We need the piece that ties the main landing gear of a 50 kg unmanned aircraft to its body. The gear is a leaf spring, 76 mm wide, that runs across under the body with a wheel at each end.

Datum: the centre of the spring's top face, x across the aircraft, y aft, z up. The spring has four 6.6 mm holes at x ±30, y ±18. It is 15 mm thick there. Two upright plywood frames, 6 mm thick, face each other at y = ±38. Each has two 5.5 mm holes at x ±25, z 42. Above z = 65 the frames are cut away, so stay below that.

Worst load: a hard landing on one wheel, 740 N upward at x = 508. The belly is open here to rain and grass. We build 15 a year.

One wheel alone puts 740 × 508 = 376 N m into two thin plywood frames, so the piece must spread load over their faces. I make it a channel, 112 mm long, 76 mm wide and 58 mm high, milled from 6061-T6 bar. At 15 a year milling needs no tooling.

Each wall is bonded to a frame over 112 × 58 mm. The moment then gives about 1.4 MPa of shear at the bond's corners. Four M5 screws, tapped into the 6 mm walls, clamp the joint while the glue sets and keep it from peeling. They can't stand in for the glue: alone, each would press on its frame with 188 N m / 50 mm = 3.8 kN. That is 125 MPa over 5 × 6 mm of plywood, about twice what even birch ply bears. So the glue must last in the wet: roughen and degrease the walls, bond them with structural epoxy, and seal the plywood's edges. The spring hides the glue's lower edges, so after every hard landing unbolt it and look along them for cracks.

The spring bolts up under the floor. It levers on the mount's edge at x = 56, so the far pair of bolts pulls with about 1.8 kN each. The floor is therefore 10 mm thick, with M6 threads right through it; no nuts have to be held inside the closed body. The bolts sit 14 mm from the walls, which keeps the floor's bending small. The top stays open for the cutter.

CAD program (CadQuery, mm):

```python
"""Gear mount. A channel: the spring is bolted under its floor, and its walls are bonded and screwed to two frames."""

import cadquery as cq

SPRING_WIDTH = (76, 70)
SPRING_BOLTS = (60, 36)
GEAR_MOUNT = (112, 58, 10, 6)
GEAR_MOUNT_SCREWS = (25, 42)

length, height, floor, wall = GEAR_MOUNT
half = SPRING_WIDTH[0] / 2
x, z = GEAR_MOUNT_SCREWS

channel = (
    cq.Workplane("XY", origin=(0, 0, floor))
    .box(2 * length, 2 * (half - wall), height - floor, centered=(True, True, False))
)

mount = (
    cq.Workplane("XY")
    .box(length, 2 * half, height, centered=(True, True, False))
    .cut(channel)
    # spring bolts, through the floor
    .faces("<Z")
    .workplane(origin=(0, 0, 0))
    .rect(*SPRING_BOLTS, forConstruction=True)
    .vertices()
    .hole(6)
    # frame screws, through both walls
    .faces("<Y")
    .workplane(origin=(0, 0, z))
    .pushPoints([(x, 0), (-x, 0)])
    .hole(5)
)

result = mount
```
